A tailstock column holds the free spindle of a welding positioner. This part forms its back and both sides. Heights are from the top of the foot plate.

- A face plate, 440 mm wide and 12 mm thick, closes the front. A top plate, 440 × 260 mm, lies at 987.
- The spindle axis is at 754. Its rear end, hoses and brake must be reached from behind.
- The rear cover has four M5 screws, 366 mm apart across and 460 mm apart in height, centred at 649.
- A button box hangs on one side, left or right by station: two M5 screws 150 mm apart at 444, and a cable clip at 374, centred on the column's depth.
- Four M5 cable clips on the back at 304, at 66 and 30 mm to one side of the middle, 12 and 54 mm to the other.
- The work leans the column forward with 1 kN m.
- 400 a year.

One sheet bent to a U gives the back and both sides with two bends, and leaves only its edges to weld. It is S235, 5 mm thick, 987 mm high, 440 mm wide and 248 mm deep; the face plate makes up the depth to 260 mm.

Strength is not the issue. Even beside the rear opening, the closed column has about 300 cm³ of section, so 1 kN m gives some 3 MPa. The 5 mm wall is there for the threads: M5 gets six turns without welded nuts.

The opening is 550 × 340 mm with 30 mm corners, as wide as the cover's screws allow. Spindle end and brake are reached through it.

Both sides carry the button box and clip threads, so one shell serves either station. All cutting is done flat on the laser before bending.

The model, in build123d:

```python
"""Tailstock shell. x runs up from its mid-height, 493.5 mm above the top of the foot plate; y runs across, and z forward from the back's outer face.
The heights among the constants are from the floor, 286 mm below the top of the foot plate; but COLUMN_CLIP_Z, SERVICE_OPENING and SERVICE_SCREWS are set out from the spindle axis, at TABLE_Z."""

import math
from collections import namedtuple
from functools import cache
from build123d import *

Holes = namedtuple("Holes", "name axis points mouth end d kind")
Seat = namedtuple("Seat", "name axis at mouth floor d cored fit", defaults=(0, False))
Groove = namedtuple("Groove", "name axis at mouth floor d")
EdgeBreak = namedtuple("EdgeBreak", "name axis outline mouth floor inside", defaults=(False,))
Channel = namedtuple("Channel", "length width height t")
O = (0, 0)


def grid(du, dv, at=O):
    """The four corners of a bolt pattern."""
    return [(at[0] + i * du / 2, at[1] + j * dv / 2) for i, j in ((1, 1), (-1, 1), (-1, -1), (1, -1))]


def box(u0, u1, v0, v1, r=0):
    return [(u1 - r, v1 - r, r), (u0 + r, v1 - r, r), (u0 + r, v0 + r, r), (u1 - r, v0 + r, r)]


def square(du, dv, r=0, at=O):
    return box(at[0] - du / 2, at[0] + du / 2, at[1] - dv / 2, at[1] + dv / 2, r)


def disc(d, at=O):
    return [(*at, d / 2)]


PITCH = {3: 0.5, 4: 0.7, 5: 0.8, 6: 1, 8: 1.25, 10: 1.5, 12: 1.75, 16: 2, 20: 2.5}
TAP_DRILL = {3: 2.5, 4: 3.3, 5: 4.2, 6: 5, 8: 6.8, 10: 8.5, 12: 10.2, 16: 14, 20: 17.5}
LEAD_IN = 0.5
EDGE_BREAK = 0.4  # milled on the large plates; other cut metal is brushed or filed by hand before its coat, and drawn square
TABLE_Z = 1040
RAIL_H = 120
DECK_TOP = 245
WAY_T = 23
COLUMN_W, COLUMN_D, COLUMN_TOP, PLATE_T, SHELL_T, COLUMN_FOOT_T = 440, 260, 1273, 12, 5, 18
HEAD_Z, TAIL_Z = RAIL_H + WAY_T + COLUMN_FOOT_T, DECK_TOP + WAY_T + COLUMN_FOOT_T
COLUMN_CLIP_Z = -450
COLUMN_CLIPS = {HEAD_Z: {"signal": (115, 5), "red": (75, 10), "encoder": (25, 7), "power": (-25, 14), "blue": (-90, 10)},  # y and bore, by the column's foot
                TAIL_Z: {"signal": (66, 5), "red": (30, 10), "return": (-12, 15), "blue": (-54, 10)}}
SERVICE_OPENING = square(550, 340, 30, (-105, 0))
SERVICE_SCREWS = grid(460, 366, (-105, 0))
HOOD_SCREWS_Z, HOOD_SCREW_IN = (480, 1170), 22
BUTTON_Z = 780
BUTTON_SCREWS_X = (-75, 75)
BUTTON_CLIP_Z = 660
AIR_SET_AT = (28, 425)
AIR_SET_SCREWS = [(0, 42), (0, -42)]
WAY = {"X": Vector(1, 0, 0), "Y": Vector(0, 1, 0), "Z": Vector(0, 0, 1)}
CUT = Mode.SUBTRACT
HANGING = (Align.CENTER, Align.CENTER, Align.MAX)


def level(axis, h):
    """The sketch plane across an axis at the coordinate h."""
    return {"X": Plane.YZ.offset(h), "Y": Plane.XZ.offset(-h), "Z": Plane.XY.offset(h)}[axis]


def spot(axis, at, h):
    return Vector({"X": (h, *at), "Y": (at[0], h, at[1]), "Z": (*at, h)}[axis])


def toward(axis, at, h, sign=1):
    """A place whose z runs along the axis, or against it."""
    return Location(Plane(spot(axis, at, h), x_dir=WAY["Y" if axis == "X" else "X"], z_dir=WAY[axis] * sign))


def strands(outline):
    """The straight runs of an outline, each from one circle to the next."""
    runs = []
    for (u0, v0, r0), (u1, v1, r1) in zip(outline, [*outline[1:], outline[0]]):
        heading = math.atan2(v1 - v0, u1 - u0) - math.asin((r1 - r0) / math.hypot(u1 - u0, v1 - v0))
        out = Vector(math.sin(heading), -math.cos(heading))
        runs.append((Vector(u0, v0) + out * r0, Vector(u1, v1) + out * r1))
    return runs


def sketch(plane, outline):
    with BuildSketch(plane) as drawn:
        if len(outline) == 1:
            with Locations(outline[0][:2]):
                Circle(outline[0][2])
        else:
            runs = strands(outline)
            with BuildLine():
                for (start, end), (onward, _) in zip(runs, [*runs[1:], runs[0]]):
                    Line(start, end)
                    if (onward - end).length > 1e-6:
                        TangentArc(end, onward, tangent=end - start)
            make_face()
    return drawn.sketch


def slab(outline, h0, h1, axis="Z", mode=Mode.ADD, draft=0):
    """Extrudes an outline from h0 to h1; with draft it narrows on the way."""
    face, way = sketch(level(axis, h0), outline).face(), WAY[axis] * math.copysign(1, h1 - h0)
    return extrude(face if face.normal_at().dot(way) > 0 else -face, abs(h1 - h0), taper=draft, mode=mode)


def rod(d, h0, h1, axis="Z", at=O, mode=Mode.ADD, draft=0):
    return slab(disc(d, at), h0, h1, axis, mode, draft)


def turned(profile, axis="Z", at=O, mode=Mode.ADD):
    """Revolves a closed profile about an axis."""
    across = WAY["Y" if axis == "X" else "X"]
    with BuildSketch(Plane(spot(axis, at, 0), x_dir=across, z_dir=across.cross(WAY[axis]))) as half:
        Polygon(*[(d / 2, h) for d, h in profile], align=None)
    return revolve(half.sketch, Axis(spot(axis, at, 0), WAY[axis]), mode=mode)


def bores(points, d, mouth, end, axis="Z", mode=CUT):
    with Locations(*[toward(axis, p, mouth, math.copysign(1, mouth - end)) for p in points]):
        Cylinder(d / 2, abs(mouth - end), align=HANGING, mode=mode)


def pilot(holes):
    """Diameter and depth of the drilled hole under a thread or a reamed fit."""
    depth = abs(holes.mouth - holes.end)
    return (TAP_DRILL[holes.d], depth + 2 * PITCH[holes.d]) if "tapped" in holes.kind else (round(holes.d) - (0.2 if holes.d <= 13 else 0.5), depth + 1)


def machine(cuts):
    """Takes faces, seats, pockets and holes out of the piece in hand."""
    for cut in cuts:
        if isinstance(cut, Holes):
            bores(cut.points, cut.d, cut.mouth, cut.end, cut.axis)
            if cut.kind == "tapped":
                d, depth = pilot(cut)
                bores(cut.points, d, cut.mouth, cut.mouth + math.copysign(depth, cut.end - cut.mouth), cut.axis)
        elif isinstance(cut, Seat):
            lead = [(cut.d + 2 * LEAD_IN, cut.mouth), (cut.d, cut.mouth + math.copysign(LEAD_IN, cut.floor - cut.mouth))] if cut.fit else [(cut.d, cut.mouth)]
            turned([(0, cut.mouth), *lead, (cut.d, cut.floor), (0, cut.floor)], cut.axis, cut.at, CUT)
        elif isinstance(cut, Groove):
            rod(cut.d, cut.mouth, cut.floor, cut.axis, cut.at, CUT)
        elif isinstance(cut, EdgeBreak):
            rim = sketch(level(cut.axis, cut.mouth), cut.outline).wire()
            chamfer([edge for edge in edges() if rim.distance_to(edge @ 0.5) < 1e-3], EDGE_BREAK)
        else:
            slab(cut.outline, cut.mouth, cut.floor, cut.axis, CUT)


def channel(size):
    """A sheet bent to a U along x, web on z = 0, with an inside radius of 1.5 thicknesses."""
    w, h, t, r = size.width / 2, size.height, size.t, 1.5 * size.t
    u, v = w - t - r, t + r
    slab([(w, h, 0), (w - t, h, 0), (u, v, -r), (-u, v, -r), (t - w, h, 0), (-w, h, 0), (-u, v, r + t), (u, v, r + t)], -size.length / 2, size.length / 2, "X")


def shell_size(foot):
    return Channel(COLUMN_TOP - foot, COLUMN_W, COLUMN_D - PLATE_T, SHELL_T)


def shell_holes(foot):
    """Threads in a column: for the button box, the cable clips, and a headstock's motor hood and air set or a tailstock's cover."""
    middle = (COLUMN_TOP + foot) / 2
    points = [(BUTTON_Z - 50 - middle, COLUMN_D / 2 + u) for u in BUTTON_SCREWS_X] + [(BUTTON_CLIP_Z - middle, COLUMN_D / 2)]
    points += [(z - middle, HOOD_SCREW_IN) for z in HOOD_SCREWS_Z if foot == HEAD_Z]
    points += [(AIR_SET_AT[1] + v - middle, COLUMN_D / 2 + AIR_SET_AT[0]) for _, v in AIR_SET_SCREWS if foot == HEAD_Z]
    holes = [Holes("side threads", "Y", points, side * COLUMN_W / 2, side * (COLUMN_W / 2 - SHELL_T), 5, "tapped through") for side in (1, -1)]
    holes.append(Holes("clip threads", "Z", [(TABLE_Z - middle + COLUMN_CLIP_Z, -y) for y, _ in COLUMN_CLIPS[foot].values()], 0, SHELL_T, 5, "tapped through"))
    if foot == TAIL_Z:
        holes.append(Holes("cover threads", "Z", [(TABLE_Z - middle + u, v) for u, v in SERVICE_SCREWS], 0, SHELL_T, 5, "tapped through"))
    return holes


def column_shell(foot):
    axis = TABLE_Z - (COLUMN_TOP + foot) / 2
    with BuildPart() as shell:
        channel(shell_size(foot))
        slab([(axis + u, v, r) for u, v, r in SERVICE_OPENING], 0, SHELL_T, mode=CUT)
        machine(shell_holes(foot))
    return shell.part


@cache
def make_tailstock_shell():
    return column_shell(TAIL_Z)


result = make_tailstock_shell()
```
